We need a short conductor that takes 11 A at 12 kV DC from a porcelain wall bushing to the top of an upright choke.

Take the centre of the choke's flat top as zero. There is an M10 thread here, pointing up; the choke's own cable lug, 4 mm thick, goes under the same screw. The bushing lies to the left. Its end face is upright, 36 mm across, 48 mm from zero, and looks toward the choke. The M10 thread in it is 88 mm above zero.

The bushing sits in the cabinet's partition and the choke on a separate stand, so expect them to be out by a millimetre along the bushing's axis. The porcelain shouldn't feel that. The air inside is dry and clean. Thirty cabinets a year take one each.

Two faces at right angles, 48 mm and 88 mm apart, call for an L-shaped strap with a single bend. I cut it from 2 mm copper, 40 mm wide.

Current hardly matters: beside an 11 mm hole 58 mm² remain, so 11 A is 0.2 A/mm². The thickness is chosen for flexibility. If the bushing is 1 mm out, the upright leg bends only below the bushing's 36 mm face, over about 68 mm. Even with both ends of that length held rigidly, the force is 12 x 120,000 x 26.7 / 68³ = 122 N. A 5 mm bar would be about 16 times as stiff and push on the porcelain with about 1,900 N.

The upright leg is 108 mm high and the foot 68 mm long, so 14.5 mm of copper lies beyond each hole. The 40 mm width gives both screw heads and the lug a full seat. The bend has an inner radius of 2 mm, equal to the thickness.

After cutting and bending, the strap is deburred, because sharp burrs at 12 kV invite discharge.

The model, in FreeCAD:

```python
"""Feed strap."""

import math

import FreeCAD as App
import Part
from FreeCAD import Vector

RIGHT = Vector(1, 0, 0)
UP = Vector(0, 0, 1)

CLEAR = {2.5: 2.9, 3: 3.4, 4: 4.5, 5: 5.5, 6: 6.6, 8: 9, 10: 11, 12: 13.5, 16: 17.5}  # ISO 273, medium
FRAME_Z0 = 40
PARTITION_T = 2
POST = 60
BASE_TUBE = (POST, 140, 4)
BASE_TOP = FRAME_Z0 + BASE_TUBE[1]
OSC_FLOOR_T = 10
OSC_DECK = BASE_TOP + OSC_FLOOR_T
CABLE_LUG_T = 4
TRIODE_X, TRIODE_Y = 430, 880
LEG_L = 600
DECK_SIZE, ANODE_PLATE_SIZE, ANODE_SIDE = (640, 400, 20), (620, 270, 2), 240
ANODE_FORMER_H = 400
STRAP_W, STRAP_T = 40, 2
TUBE_DECK = Vector(TRIODE_X, TRIODE_Y, OSC_DECK + LEG_L + DECK_SIZE[2])
TRIODE = TUBE_DECK + UP * ANODE_PLATE_SIZE[2]
ANODE_CHOKE = TRIODE - RIGHT * ANODE_SIDE
BUSHING_Z = 1300
BUSHING_REACH = 140
BUSHING = Vector(PARTITION_T, TRIODE_Y, BUSHING_Z)
FEED_STRAP = ANODE_CHOKE + UP * ANODE_FORMER_H
STRAP_BOLTS = [
    (FEED_STRAP + UP * (STRAP_T + CABLE_LUG_T), UP),
    (BUSHING + RIGHT * (BUSHING_REACH + STRAP_T), RIGHT),
]


def drill(shape, spots, d, depth):
    """Holes that start at the spots and run against their outward directions."""
    return shape.cut([Part.makeCylinder(d / 2, depth, spot, out * -1) for spot, out in spots])


def folded(x, top, end, t, r):
    """The section of a folded sheet: up the wall at x to top, along the foot to end; r is the inner radius."""
    def point(px, pz):
        return Vector(px, -STRAP_W / 2, pz)

    cx, cz = x + t + r, t + r
    k = math.sqrt(0.5)
    outer = r + t
    edges = [
        Part.LineSegment(point(x, top), point(x, cz)),
        Part.Arc(point(x, cz), point(cx - outer * k, cz - outer * k), point(cx, 0)),
        Part.LineSegment(point(cx, 0), point(end, 0)),
        Part.LineSegment(point(end, 0), point(end, t)),
        Part.LineSegment(point(end, t), point(cx, t)),
        Part.Arc(point(cx, t), point(cx - r * k, cz - r * k), point(x + t, cz)),
        Part.LineSegment(point(x + t, cz), point(x + t, top)),
        Part.LineSegment(point(x + t, top), point(x, top)),
    ]
    return Part.Face(Part.Wire([e.toShape() for e in edges]))


x, _, z = BUSHING + RIGHT * BUSHING_REACH - FEED_STRAP
strap = folded(x, z + 20, 20, STRAP_T, STRAP_T).extrude(Vector(0, STRAP_W, 0))
strap = drill(strap, [(spot - FEED_STRAP, out) for spot, out in STRAP_BOLTS], CLEAR[10], STRAP_T + CABLE_LUG_T)

result = strap
Part.show(result)
```
